- Internal frame of a child's talking cube, 10,000 a year; carries screen, speaker, controls and boards.
- Datum: housing axis and underside; x toward the screen, y away from the speaker; mm.
- Housing, open below, 86 square inside: screw bosses end at z79.5, radius 24, at 60/150/240/330°. A 12.8 sleeve (0,0), a 3 mm pin (−26,0) and a catch (−12,24) hang between them. Low ribs inside its front wall end at x42.3 and stop the frame's two spacers; fitted keys reach 6.1 past them.
- Display 46x64x2.5: glass x41.3, y13.7, z42. Key board: back x36.5, screws y−24.3, z45±30.3.
- M7 potentiometer: x0, z45, seat y−27.4; its 2x0.9 lug at z50.6. Speaker, 32 across: x12.5, z22. Round it, its cup has screws at radius 21, 45/225°, and 1.8 pegs at radius 19, 63/207°, counted from x upward.
- Boards hang at z41.6 from (−29,10.5), (23.5,−2.5), (23.5,32.5), and at z52.5 from (±8,12.5).
- Bottom cover screws: (−30,±24) z22; (35.5,±24) z4.2.
- Drain: (−21,−14.5), from z79.5 into an 8.2 chimney, top z25.2.
- Loads: 50 N down, 50 N per key, 40 N sideways on the cover's post (−4.9,−36.3), 5 wide.

Everything here faces front, side or down, so the frame is a 2 mm deck with two walls at a right angle, 2.3 mm thick at the deck. It is open below for plugs and screws. One ABS moulding does it, with a slide for the outside of each wall.

The keys would foul the housing on the way up. Two slots in the deck let the frame enter 7 mm back and run forward on the sleeve and the pin. A tongue then clicks on the catch and holds it until the screws are in.

Long posts carry the boards and the rear of the cover. They are cored from the deck to 1.4 mm walls, so they don't sink or cool slowly. The drain is a tapered pipe that ends 3.2 mm inside the chimney.

A rib stands behind each key's switch. On the speaker wall, a rib and a buttress back the cover's post on both sides, with gaps of 0.1 and 0.3 mm.

CAD program (CadQuery, mm):

```python
"""Chassis."""

import cadquery as cq
from math import cos, radians, sin, tan

DRAFT = 1
FINE_DRAFT = 0.5  # polished cores, ribs and bores
RIB = 1.3
ROOT_R = 0.5  # at the roots of bosses and walls
LEAD_IN = 0.4
PLAY = 0.3  # a side, round the controls
PILOT_D = 2.0
BOSS_D = 5.4
PILOT_DEPTH = 7.5
SIDE = 90
HALF = SIDE / 2
WALL = 2.0
SEAM = 2.2  # the base closes the shell within its bottom radius
INNER = HALF - WALL
STOP_X = -4.9
STOP_W = 5
STOP_GUIDE_Z = 28.5
BUTTRESS_L = 10  # backs the cover's post when the knob is turned to mute
KEY_Y = -24.3
KEY_PITCH = 27.5
LANDING_X = 42.3
LENS_Y = 13.7
TAPE_T = 0.2
LCD_W = 46
LCD_H = 64
LCD_T = 2.5
LCD_DROP = 3
FOAM_SQUEEZED = 1.35
FOAM_WEB = 3
SLEEVE_D = 12.8
FIT = 0.1
DRAIN_AT = (-21, -14.5)
SPOUT_BORE = 4.6
FUNNEL_D = 9
DRAIN_Z = 22
DECK_TOP, DECK_T, DECK_REAR, FRONT_X, BAFFLE_Y, CHASSIS_WALL, CHASSIS_Z = 79.5, 2, -35, 33, -29.5, 2.3, 4.2
DECK_SCREW_R, DECK_SCREW_ANGLE, DECK_HOLE_D = 24, 60, 3
BAFFLE_REAR_TOP, BAFFLE_REAR_FOOT, BRACE_T, BRACE_H = -23, -17, 1.6, 8.5
POST_TIP_D, POST_WALL, TIE_L, TIE_Z = 6.8, 1.4, 5.4, 44  # a rib ties each front post to the wall
REAR_POST_X, REAR_POST_Z, LUG_X, LUG_H, BASE_SCREW_Y = -30, 22, 35.5, 6.4, 24
FRAME_X, FRAME_RIB_PITCH, FRAME_RIB_PAIR, FRAME_PLAY, TAIL_W = 40.1, 33, 3.8, 0.2, 12
FRONT_WINDOW_W, FRONT_WINDOW_H, SOCKET_WINDOW_W, SOCKET_WINDOW_H, KEY_RIB_L = 24, 48, 12, 7, 10
SHIFT_X, RAIL_PIN_D, RAIL_PIN_X = 7, 3, -26  # the chassis goes in this far behind its place, and slides forward on two slots
LATCH_X, LATCH_Y, LATCH_L, LATCH_W, LATCH_SLOT, TOOTH_L, TOOTH_H, TAB_H = -12, 24, 19.5, 5, 1.2, 3, 0.9, 6
SPEAKER_D = 32
SPEAKER_X = 12.5
SPEAKER_Z = 22
CUP_WALL = 1.6
EAR_R = 21
EAR_ANGLE = 45
CUP_PEG_R = 19
CUP_PEG_ANGLES = (63, 207)
CUP_PEG_D = 1.8
DUCT_H, DUCT_CLEAR_R = 12.9, 18.6
POT_Y = -27.4
POT_W = 9.5
POT_BELOW = 4.85
POT_ABOVE = 6.5
BUSH_D = 7
POT_LUG_AT = 5.6
POT_LUG_W = 2
POT_LUG_T = 0.9
PH_OFFSET = -0.55
PCB_T = 1.6
MAIN_Z = 40
MAIN_SCREWS = ((-29, 10.5), (23.5, -2.5), (23.5, 32.5))
KEY_BOARD_X = 36.5
KEY_SCREW_PITCH = 60.6
KEY_SOCKET_AT = (4.5, 6.8)
SPACER_D = 2.7
SPACER_AT = 6
TOP_BOARD_Z = 52.5
TOP_SCREW_PITCH = 16
TOP_SCREW_Y = 12.5
DECK_Z = DECK_TOP - DECK_T
DECK_SIDE = LENS_Y + LCD_W / 2 + FRAME_PLAY + RIB


def lean(height, angle=FINE_DRAFT):
    return height * tan(radians(angle))


def polar(radius, angle):
    return radius * cos(radians(angle)), radius * sin(radians(angle))


def under(z):
    """The plane at height z for what hangs from it."""
    return cq.Workplane(cq.Plane(origin=(0, 0, z), xDir=(1, 0, 0), normal=(0, 0, -1)))


def flipped(points):
    """Places of the plan as they lie on a plane that looks down."""
    return [(x, -y) for x, y in points]


def baffle_face(offset=0):
    return cq.Workplane("XZ", origin=(0, BAFFLE_Y - offset, HALF))


def chassis_face(offset=0):
    return cq.Workplane("YZ", origin=(FRONT_X + offset, 0, HALF))


BEHIND_LENS = cq.Plane(
    origin=(INNER - lean(HALF - SEAM), LENS_Y, HALF),
    xDir=(0, 1, 0),
    normal=(cos(radians(FINE_DRAFT)), 0, sin(radians(FINE_DRAFT))),
)
KEY_PLACES = [(KEY_Y, KEY_PITCH / 2), (KEY_Y, -KEY_PITCH / 2)]
DECK_SCREWS = [polar(DECK_SCREW_R, DECK_SCREW_ANGLE + 90 * k) for k in range(4)]
TOP_SCREWS = [(TOP_SCREW_PITCH / 2, TOP_SCREW_Y), (-TOP_SCREW_PITCH / 2, TOP_SCREW_Y)]
KEY_SCREWS = [(KEY_Y, KEY_SCREW_PITCH / 2), (KEY_Y, -KEY_SCREW_PITCH / 2)]
KEY_SPACERS = [(y + SPACER_AT, z) for y, z in KEY_SCREWS]
CUP_SCREWS = [polar(EAR_R, EAR_ANGLE), polar(EAR_R, EAR_ANGLE + 180)]
CUP_PEGS = [polar(CUP_PEG_R, angle) for angle in CUP_PEG_ANGLES]
REAR_SCREWS = [(REAR_POST_X, BASE_SCREW_Y), (REAR_POST_X, -BASE_SCREW_Y)]
FRONT_SCREWS = [(LUG_X, BASE_SCREW_Y), (LUG_X, -BASE_SCREW_Y)]
SPEAKER_AT = (SPEAKER_X, SPEAKER_Z - HALF)
POSTS = ((REAR_SCREWS, REAR_POST_Z), (MAIN_SCREWS, MAIN_Z + PCB_T), (TOP_SCREWS, TOP_BOARD_Z))


def copies(tool, workplane, points):
    """The tool at each of the points on a workplane."""
    return workplane.pushPoints(points).eachpoint(lambda loc: tool.val().moved(loc), True)


def peg(diameter, height, draft=FINE_DRAFT):
    """A drafted round post with a lead-in at its tip."""
    post = cq.Solid.makeCone(diameter / 2, diameter / 2 - lean(height, draft), height)
    return cq.Workplane(obj=post).faces(">Z").edges().chamfer(LEAD_IN)


def pilot(depth=PILOT_DEPTH):
    """The hole that a screw forms its thread in, from a mouth at z = 0 downward; it has its size at half depth."""
    hole = cq.Solid.makeCone(
        PILOT_D / 2 - lean(depth / 2, DRAFT), PILOT_D / 2 + lean(depth / 2, DRAFT), depth, cq.Vector(0, 0, -depth)
    )
    mouth = cq.Solid.makeCone(PILOT_D / 2 - FIT, PILOT_D / 2 + PLAY, LEAD_IN, cq.Vector(0, 0, -LEAD_IN))
    return cq.Workplane(obj=hole).union(cq.Workplane(obj=mouth))


def rings(body, radius):
    """The round edges of this radius on the deck's underside."""
    return body.edges().filter(
        lambda e: e.geomType() == "CIRCLE" and abs(e.Center().z - DECK_Z) < FIT and abs(e.radius() - radius) < 0.01
    )


def chassis_room():
    """What lies under the deck and inside the two walls."""
    slope = lean(DECK_Z)
    room = (
        cq.Workplane()
        .moveTo(FRONT_X - CHASSIS_WALL + slope - SIDE, BAFFLE_Y + CHASSIS_WALL - slope + SIDE)
        .rect(2 * SIDE, 2 * SIDE)
        .extrude(DECK_Z, taper=FINE_DRAFT)
        .edges("not <Z")
        .fillet(2 * ROOT_R)
    )
    # The potentiometer's seat is square to its axis
    seat = (
        cq.Workplane()
        .box(POT_W + 2, 1, 2 * (POT_BELOW + POT_ABOVE), centered=(True, False, False))
        .translate((0, POT_Y - 1, HALF - POT_BELOW - PLAY))
    )
    return room.cut(seat)


def duct(grow, taper):
    """The speaker's way to the grille, which gives way to the knob; grow = 0 is its inside."""
    radius, clear = SPEAKER_D / 2 - FOAM_WEB + grow, DUCT_CLEAR_R + CUP_WALL - grow
    start, length = -CHASSIS_WALL * (grow == 0), DUCT_H + CHASSIS_WALL * (grow == 0)
    way = cq.Workplane(
        obj=cq.Solid.makeCone(radius, radius - lean(length, taper), length, cq.Vector(*SPEAKER_AT, 0))
    ).cut(cq.Workplane(obj=cq.Solid.makeCone(clear, clear + lean(length, taper), length)))
    return copies(way, baffle_face(start), [(0, 0)])


# A deck on two walls, with hollow posts
frame_w, frame_h = LCD_W + 2 * FRAME_PLAY, LCD_H + 2 * FRAME_PLAY
chassis = (
    cq.Workplane()
    .box(FRONT_X - DECK_REAR, DECK_SIDE - BAFFLE_Y, DECK_TOP - CHASSIS_Z, centered=False)
    .translate((DECK_REAR, BAFFLE_Y, CHASSIS_Z))
    .edges("|Z and <X")
    .fillet(3)
    .cut(chassis_room())
)
chassis = chassis.cut(
    cq.Workplane("XZ")
    .polyline([(-SIDE, CHASSIS_Z), (BAFFLE_REAR_FOOT, CHASSIS_Z), (BAFFLE_REAR_TOP, DECK_Z), (-SIDE, DECK_Z)])
    .close()
    .extrude(HALF)
)

# Posts for the base and the boards, cored from the deck
for places, tip in POSTS:
    root = POST_TIP_D / 2 + lean(DECK_Z - tip, DRAFT)
    chassis = chassis.union(
        under(DECK_Z).pushPoints(flipped(places)).circle(root).extrude(DECK_Z - tip, taper=DRAFT)
    )
    chassis = rings(chassis, root).fillet(ROOT_R)
    chassis = chassis.cut(
        under(DECK_TOP)
        .pushPoints(flipped(places))
        .circle(POST_TIP_D / 2 + lean(DECK_TOP - tip, DRAFT) - POST_WALL)
        .extrude(DECK_TOP - tip - PILOT_DEPTH, taper=DRAFT)
    )
    chassis = chassis.cut(copies(pilot(), under(tip), flipped(places)))
chassis = chassis.union(
    under(DECK_Z)
    .pushPoints([(FRONT_X - CHASSIS_WALL / 2 - TIE_L / 2, -y) for x, y in MAIN_SCREWS if x > 0])
    .rect(TIE_L, RIB + 2 * lean(DECK_Z - TIE_Z))
    .extrude(DECK_Z - TIE_Z, taper=FINE_DRAFT)
)

# The drain: a funnel under the housing's spout, and a pipe that passes the boards and the cell
bore = SPOUT_BORE / 2 + lean(DECK_TOP - DRAIN_Z, DRAFT)
pipe = peg(2 * (bore + POST_WALL), DECK_Z - DRAIN_Z, DRAFT)
chassis = chassis.union(copies(pipe, under(DECK_Z), flipped([DRAIN_AT])))
chassis = rings(chassis, bore + POST_WALL).fillet(ROOT_R)
chassis = chassis.cut(
    cq.Workplane(obj=cq.Solid.makeCone(SPOUT_BORE / 2, bore, DECK_TOP - DRAIN_Z, cq.Vector(*DRAIN_AT, DRAIN_Z)))
    if False
    else cq.Workplane(obj=cq.Solid.makeCone(bore, SPOUT_BORE / 2, DECK_TOP - DRAIN_Z, cq.Vector(*DRAIN_AT, DRAIN_Z)))
) if False else chassis.cut(
    cq.Workplane(obj=cq.Solid.makeCone(SPOUT_BORE / 2, bore, DECK_TOP - DRAIN_Z, cq.Vector(*DRAIN_AT, DRAIN_Z)))
)
chassis = chassis.cut(
    cq.Workplane(obj=cq.Solid.makeCone(FUNNEL_D / 2 - DECK_T, FUNNEL_D / 2, DECK_T, cq.Vector(*DRAIN_AT, DECK_Z)))
)

# Deck: screw holes, slots that run on the guide's sleeve and the shell's pin, and the latch's tongue
chassis = chassis.cut(
    cq.Workplane(origin=(0, 0, DECK_Z)).pushPoints(DECK_SCREWS).circle(DECK_HOLE_D / 2).extrude(DECK_T)
)
for x, diameter in ((0, SLEEVE_D), (RAIL_PIN_X, RAIL_PIN_D)):
    chassis = chassis.cut(
        cq.Workplane(origin=(x + SHIFT_X / 2, 0, DECK_Z))
        .slot2D(SHIFT_X + PLAY + diameter + FIT, diameter + FIT)
        .extrude(DECK_T)
    )
tongue_root = cq.Workplane(origin=(LATCH_X + LATCH_L, LATCH_Y, DECK_Z))
tongue = tongue_root.moveTo(-LATCH_L / 2, 0).rect(LATCH_L, LATCH_W).extrude(DECK_T)
chassis = chassis.cut(
    tongue_root.moveTo(-(LATCH_L + LATCH_SLOT) / 2, 0)
    .rect(LATCH_L + LATCH_SLOT, LATCH_W + 2 * LATCH_SLOT)
    .extrude(DECK_T)
    .cut(tongue)
)

# The tooth clicks behind the shell's catch and holds the chassis against the push of the display's foam gasket until it is screwed; the tab frees it
chassis = chassis.union(
    cq.Workplane("XZ", origin=(LATCH_X, LATCH_Y, DECK_TOP))
    .polyline([(0, 0), (TOOTH_L, 0), (TOOTH_H, TOOTH_H), (0, TOOTH_H)])
    .close()
    .extrude(LATCH_W / 2, both=True)
)
chassis = chassis.union(
    under(DECK_Z).moveTo(LATCH_X + BRACE_T / 2, -LATCH_Y).rect(BRACE_T, LATCH_W).extrude(TAB_H, taper=DRAFT)
)

# Front wall: the display's pocket with two pairs of ribs for its tapes, the key board's bosses and two lugs for the base
frame_t = FRAME_X - FRONT_X
frame_mouth = cq.Plane(origin=(FRAME_X, LENS_Y, HALF - LCD_DROP), xDir=(0, 1, 0), normal=(-1, 0, 0))
frame = (
    chassis_face()
    .moveTo(LENS_Y, -LCD_DROP)
    .rect(frame_w + 2 * RIB, frame_h + 2 * RIB)
    .extrude(frame_t, taper=FINE_DRAFT)
    .cut(
        cq.Workplane(frame_mouth)
        .rect(frame_w + 2 * lean(frame_t), frame_h + 2 * lean(frame_t))
        .extrude(frame_t, taper=FINE_DRAFT)
    )
    .cut(
        cq.Workplane(frame_mouth)
        .moveTo(0, LCD_H / 2)
        .rect(TAIL_W, 4 * RIB)
        .extrude(frame_t - WALL, taper=FINE_DRAFT)
    )
)
chassis = chassis.union(frame)
frame_ribs = (
    chassis_face()
    .pushPoints(
        [
            (LENS_Y + pair * FRAME_RIB_PITCH / 2 + side * FRAME_RIB_PAIR / 2, -LCD_DROP)
            for pair in (-1, 1)
            for side in (-1, 1)
        ]
    )
    .rect(RIB, frame_h + RIB)
    .extrude(frame_t, taper=FINE_DRAFT)
    .cut(
        cq.Workplane(BEHIND_LENS)
        .workplane(offset=-FOAM_SQUEEZED - LCD_T - TAPE_T)
        .rect(2 * SIDE, 2 * SIDE)
        .extrude(HALF)
    )
)
chassis = chassis.union(frame_ribs)
chassis = chassis.union(
    chassis_face().pushPoints(KEY_SCREWS).circle(BOSS_D / 2).extrude(KEY_BOARD_X - FRONT_X, taper=DRAFT)
).union(
    chassis_face().pushPoints(KEY_PLACES).rect(KEY_RIB_L, RIB).extrude(KEY_BOARD_X - FRONT_X, taper=DRAFT)
)

# Two spacers locate the key board and butt on the ribs inside the housing's front wall, so that a switch can't stand too near its key
chassis = chassis.union(copies(peg(SPACER_D, LANDING_X - FRONT_X), chassis_face(), KEY_SPACERS))
lugs = (
    chassis_face()
    .pushPoints([(y, CHASSIS_Z - HALF) for _, y in FRONT_SCREWS])
    .rect(BOSS_D, 2 * LUG_H)
    .extrude(LUG_X + BOSS_D / 2 - FRONT_X, taper=DRAFT)
    .cut(under(CHASSIS_Z).rect(2 * SIDE, 2 * SIDE).extrude(HALF))
)
chassis = chassis.union(lugs).cut(copies(pilot(LUG_H), under(CHASSIS_Z), flipped(FRONT_SCREWS)))
chassis = chassis.cut(
    chassis_face()
    .moveTo(LENS_Y, -LCD_DROP)
    .rect(FRONT_WINDOW_W, FRONT_WINDOW_H)
    .extrude(-CHASSIS_WALL)
    .edges("|X")
    .fillet(3)
).cut(
    chassis_face()
    .moveTo(KEY_Y + KEY_SOCKET_AT[0], KEY_SOCKET_AT[1] - PH_OFFSET)
    .rect(SOCKET_WINDOW_W, SOCKET_WINDOW_H)
    .extrude(-CHASSIS_WALL)
    .edges("|X")
    .fillet(1)
)
chassis = chassis.cut(copies(pilot(), chassis_face(KEY_BOARD_X - FRONT_X), KEY_SCREWS))

# Baffle: a flange on its free edge, a rib and a buttress on the duct that back the cover's post, which stops the knob, and the bosses for the speaker's cup
flange = [
    (BAFFLE_REAR_FOOT, CHASSIS_Z),
    (BAFFLE_REAR_FOOT + BRACE_T, CHASSIS_Z),
    (BAFFLE_REAR_TOP + BRACE_T, DECK_Z),
    (BAFFLE_REAR_TOP, DECK_Z),
]
rib_end = STOP_X - STOP_W / 2 - FIT
rib_l = STOP_X - STOP_W / 2 - BAFFLE_REAR_FOOT + RIB / 2
face, top = STOP_X + STOP_W / 2 + PLAY, STOP_GUIDE_Z + RIB / 2
buttress = [
    (face, top),
    (face, top - RIB),
    (face + RIB / 2, SPEAKER_Z),
    (face + BUTTRESS_L, SPEAKER_Z),
    (face + RIB, top),
]
baffle_foot = cq.Workplane("XZ", origin=(0, BAFFLE_Y, 0))
chassis = (
    chassis.union(baffle_foot.polyline(flange).close().extrude(BRACE_H, taper=FINE_DRAFT))
    .union(
        cq.Workplane("XZ", origin=(0, BAFFLE_Y, 0))
        .moveTo(rib_end - rib_l / 2, STOP_GUIDE_Z)
        .rect(rib_l, RIB)
        .extrude(BRACE_H, taper=FINE_DRAFT)
    )
    .union(
        cq.Workplane("XZ", origin=(0, BAFFLE_Y, 0)).polyline(buttress).close().extrude(BRACE_H, taper=FINE_DRAFT)
    )
)
chassis = chassis.union(duct(CUP_WALL, FINE_DRAFT)).cut(duct(0, -FINE_DRAFT))
chassis = chassis.union(
    baffle_face()
    .center(*SPEAKER_AT)
    .pushPoints(CUP_SCREWS)
    .circle(BOSS_D / 2 - FIT)
    .extrude(PILOT_DEPTH - CHASSIS_WALL, taper=DRAFT)
)
chassis = chassis.cut(
    copies(pilot(), baffle_face(PILOT_DEPTH - CHASSIS_WALL).center(*SPEAKER_AT), CUP_SCREWS)
)
chassis = (
    chassis.cut(baffle_face().circle(BUSH_D / 2 + FIT).extrude(-CHASSIS_WALL))
    .cut(
        baffle_face()
        .moveTo(0, POT_LUG_AT)
        .rect(POT_LUG_W + 2 * FIT, POT_LUG_T + 2 * FIT)
        .extrude(-CHASSIS_WALL)
    )
    .cut(
        baffle_face()
        .center(*SPEAKER_AT)
        .pushPoints(CUP_PEGS)
        .circle(CUP_PEG_D / 2 + FIT)
        .extrude(-CHASSIS_WALL)
    )
)

result = chassis
```
